- The metal body of an underwater cable plug with six contacts, plugged and unplugged in the field.
- Datum: the socket's rim; "in" means into the socket, "out" toward the cable.
- Socket: bore 23.5 mm for the first 6 mm in, then 18 mm. Its keyway takes a 3 mm key centred 10.5 mm in and reaching 10.6 mm from the axis. The pins enter the contacts over the last 4.5 mm of travel.
- Seal: O-ring 21 × 1.5 mm in the 23.5 mm bore.
- Coupling ring: runs on the socket's M28×1 thread and presses the plug home from 3 mm out; its hole is 23.3 mm.
- Contact insert: 13.4 mm across, 14 mm long, its rear face level with the rim. It must not turn.
- Cable: 7.5 mm, with a braid to be potted in the shell. A boot is held on by an M20×1 nut.
- 0.3 MPa of water; 60 a year.

Bent pins are what ruin such a plug, so the shell has to be guided and clocked before any contact meets. Its nose is 17.9 mm across and enters the 18 mm bore 8 mm before home. The key enters at 6 mm and the pins at 4.5 mm.

The key is a 3 mm pin in a radial hole through the nose. The same pin runs on into the insert and stops it turning.

Behind the nose, a 23.4 mm spigot carries the O-ring in a 21.1 mm groove. The gap is 1.2 mm, a 20% squeeze. A flange 26.5 mm across and 3 mm thick is trapped between the socket's rim and the coupling ring.

The 13.5 mm bore narrows to 12 mm at the rim, which stops the insert. That narrower bore runs on for 33 mm as room to pot the cable's braid. The outside there is 23 mm, then M20×1 for the boot's nut.

All of it is turned in aluminium 6061-T6 and anodised; only the key's hole is drilled across.

The part in CadQuery (millimetres):

```python
"""Plug shell. Its nose and key find their place in the socket shell before the contacts meet; the key also pins the insert.

The socket's rim is at z = 58 (MATE_AT), and Z runs out toward the cable.
"""

import cadquery as cq

RING_THREAD = 28
PLUG_D = 23
NUT_THREAD = 20
MATE_AT = 58
NUT_AT = 81
BOOT_AT = 97
PILOT_D = 18
SPIGOT_D = 23.5
SPIGOT_GROOVE = 21.1
INSERT_D = 13.5
NOSE_AT = 44
KEY_AT = 47.5
SPIGOT_AT = 52
SPIGOT_SEAL_AT = 54.5
PLUG_KEY_D = 3
PLUG_KEY_L = 6
KEY_TIP = 10.6
EDGE = 0.3


def groove(d0, d1, z, width):
    """The ring that a groove takes away, from diameter d0 out to d1."""
    return cq.Workplane("XY", origin=(0, 0, z)).circle(d1 / 2).circle(d0 / 2).extrude(width)


def plug_shell_blank():
    nose = (PILOT_D - 0.1) / 2
    spigot = (SPIGOT_D - 0.1) / 2
    collar = (RING_THREAD - 1.5) / 2
    body = PLUG_D / 2
    thread = NUT_THREAD / 2
    socket = INSERT_D / 2
    bore = 12 / 2
    shoulder = SPIGOT_AT + 0.3
    end = BOOT_AT - 6

    # the half section, with lead-in chamfers
    section = [
        (nose - EDGE, NOSE_AT), (nose, NOSE_AT + EDGE),
        (nose, shoulder),
        (spigot - EDGE, shoulder), (spigot, shoulder + EDGE),
        (spigot, MATE_AT),
        (collar - EDGE, MATE_AT), (collar, MATE_AT + EDGE),
        (collar, MATE_AT + 3 - EDGE), (collar - EDGE, MATE_AT + 3),
        (body, MATE_AT + 3),
        (body, NUT_AT - EDGE), (body - EDGE, NUT_AT),
        (thread, NUT_AT),
        (thread, end - EDGE), (thread - EDGE, end),
        (bore + EDGE, end), (bore, end - EDGE),
        (bore, MATE_AT + EDGE), (bore + EDGE, MATE_AT),
        (socket, MATE_AT),
        (socket, NOSE_AT + EDGE), (socket + EDGE, NOSE_AT),
    ]
    return (
        cq.Workplane("XZ")
        .polyline(section)
        .close()
        .revolve(360, (0, 0, 0), (0, 1, 0))
        .cut(groove(SPIGOT_GROOVE, SPIGOT_D, SPIGOT_SEAL_AT - 1, 2))
        .cut(groove(NUT_THREAD - 1.5, NUT_THREAD, NUT_AT, 2))
    )


key_seat = (
    cq.Workplane("XZ", origin=(0, KEY_TIP, KEY_AT))
    .circle(PLUG_KEY_D / 2)
    .extrude(PLUG_KEY_L)
)

result = plug_shell_blank().cut(key_seat)
```
